Design the sliding carriage that brings four cuvettes in turn into a photometer's beam. Zero is midway between the guide rods, at the carriage's mid-length; x runs across, y to the rear, z up.

- Guide rods: 6 mm steel at x ±16, z 0, perhaps not quite parallel. No grease.
- Frame: end walls 143 mm apart stop a travel of 63 mm. Its floor, at z -12.5, has 3.5 mm holes 21 mm apart under the centreline.
- Detent at x 0, y 0: a 6 mm ball under a spring of 5.5 mm outside diameter, 18.5 mm long as fitted.
- Cuvette rack: rests at z 13, with 3.4 mm holes at (-18, -20) and (18, 20). It comes off without tools.
- Pull rod: 6 mm, on the y axis from the front. Its shoulder seats at y -19.5, followed by a 10 mm M4 stud.

Hands put 50 N on the rod, along it or sideways 104 mm ahead of the carriage. Water and ethanol get spilled. Yearly need: 3,000.

Dry sliding on steel and contact with ethanol point to acetal. The many bores and seats are best moulded in one shot, with two slides forming the end faces.

The length is 143 - 63 = 80 mm, so the frame's walls stop the travel. One rod runs in a round 6.2 mm bore. The other has a slot 7.2 mm wide and 6.2 mm high, which only stops the carriage turning, so rods slightly out of parallel don't jam it.

The body is an open-bottomed shell with 2.5 mm sides and top and 3.5 mm end walls. An M4 nut drops into a pocket from above. A 50 N pull presses its chamfered face, at least 5.9 mm across, on about 12 mm² of a 3.5 mm web, 4.2 MPa. The rod also bears in the front wall, which spares its stud most of the bending from side loads.

The detent's tube ends 0.8 mm above the frame's floor, low enough to guide the ball at its middle. Two bosses take threaded inserts for the rack's thumb screws.

The part in build123d (millimetres):

```python
"""Carriage. Here z 0 lies 34 mm below the guide rods' axes, so the brief's z is this z less 34; x and y are the brief's."""

from math import radians, tan
from build123d import *

def slope(angle):
    return tan(radians(angle))


def aim(at, way, x_dir=None):
    """A place whose z points along way."""
    return Plane(origin=at, x_dir=x_dir, z_dir=way).location


CUT = Mode.SUBTRACT
RIGHT, BACK, UP = Vector(1, 0, 0), Vector(0, 1, 0), Vector(0, 0, 1)
M4_CLEAR = 4.5
THICK = 2
DRAFT = 0.75
ROD_Z = 34
INSERT_D = 4
INSERT_HOLE = 6
SKIN = 2.5
BEAM_Z = 65
BASE_Z = 14
FLOOR_Z = BASE_Z + SKIN
FRAME_Z = FLOOR_Z + 3  # underside of the frame's floor, which is THICK thick
CELL_Z = BEAM_Z - 15
CARRIAGE_W, CARRIAGE_L, CARRIAGE_Z, RACK_Z = 48, 80, 25, CELL_Z - 3
RACK_SCREWS = [(-18, -20), (18, 20)]
ROD_D = 6
GUIDE_GAP = 32
END_WALL, NUT_Y = 3.5, -16
BALL_D = 6


def block(x, y, length, width, z0, z1, draft=0.0, radius=0.0):
    """A block of this size at z0 that narrows by draft toward z1."""
    if draft < 0:
        more = abs(z1 - z0) * slope(-draft)
        return block(x, y, length + 2 * more, width + 2 * more, z1, z0, -draft, radius and radius + more)
    with BuildPart() as part:
        with BuildSketch(Plane((x, y, z0), RIGHT, UP * (z1 - z0))):
            if radius:
                RectangleRounded(length, width, radius)
            else:
                Rectangle(length, width)
        extrude(amount=abs(z1 - z0), taper=draft)
    return part.part


def peg(d, z0, z1, draft=0.0):
    """A round peg on the z axis, d across at z0, that narrows by draft toward z1."""
    return turned((0, z0), (d / 2, z0), (d / 2 - abs(z1 - z0) * slope(draft), z1), (0, z1))


def outline(*corners):
    """A face through corners (u, v) or (u, v, radius)."""
    with BuildSketch() as sketch:
        with BuildLine():
            Polyline([c[:2] for c in corners], close=True)
        make_face()
        for u, v, radius in (c for c in corners if len(c) == 3):
            fillet(sketch.vertices().sort_by_distance((u, v, 0))[0], radius)
    return sketch.sketch


def turned(*corners):
    """A solid of revolution through corners (r, z)."""
    with BuildPart() as part:
        with BuildSketch(Plane.XZ):
            add(outline(*corners))
        revolve(axis=Axis.Z)
    return part.part


def prism(plane, width, *corners):
    """An outline on a plane, drawn out evenly to both sides."""
    with BuildPart() as part:
        with BuildSketch(plane):
            add(outline(*corners))
        extrude(amount=width / 2, both=True)
    return part.part


def carriage_room():
    with BuildPart() as part:
        add(block(0, 0, CARRIAGE_W - 2 * SKIN, CARRIAGE_L - 2 * END_WALL, CARRIAGE_Z, RACK_Z - SKIN, DRAFT, 1))
        add(block(0, NUT_Y + 0.75, 11.5, 9.5, ROD_Z - 6.5, RACK_Z, -DRAFT), mode=CUT)
    return part.part


def carriage_bores():
    """One bore guides the carriage; the other only stops it turning."""
    with BuildPart() as part:
        with BuildSketch(Plane.XZ):
            with Locations((-GUIDE_GAP / 2, ROD_Z)):
                Circle(ROD_D / 2 + 0.1)
            with Locations((GUIDE_GAP / 2, ROD_Z)):
                SlotOverall(ROD_D + 1.2, ROD_D + 0.2)
        extrude(amount=CARRIAGE_L / 2, both=True)
    return part.part


def rod_socket():
    with BuildPart() as part:
        with Locations(aim((0, 0, ROD_Z), BACK)):
            add(peg(ROD_D + 0.2, -CARRIAGE_L / 2, NUT_Y - END_WALL))
            add(peg(M4_CLEAR, NUT_Y - END_WALL, NUT_Y + 7, 0.6))
    return part.part


lean = (RACK_Z - CARRIAGE_Z) * slope(DRAFT)
half = CARRIAGE_W / 2
with BuildPart() as part:
    add(prism(Plane.XZ, CARRIAGE_L, (-half, CARRIAGE_Z), (half, CARRIAGE_Z), (half - lean, RACK_Z, 2), (lean - half, RACK_Z, 2)))
    add(carriage_room(), mode=CUT)
    add(peg(11, RACK_Z - SKIN, FRAME_Z + THICK + 0.8, 0.6))  # tube for the detent's ball and spring
    add(peg(BALL_D + 0.2, FRAME_Z + THICK, RACK_Z - SKIN, 0.55), mode=CUT)
    with Locations(RACK_SCREWS):
        add(peg(8.4, RACK_Z - SKIN, RACK_Z - 8, 1))
        add(peg(INSERT_D, RACK_Z, RACK_Z - INSERT_HOLE), mode=CUT)
    add(block(0, NUT_Y + 1.7, 7.1, 3.4, ROD_Z - 4.1, RACK_Z, -0.55), mode=CUT)  # traps an M4 nut
    add(carriage_bores(), mode=CUT)
    add(rod_socket(), mode=CUT)

result = part.part
```
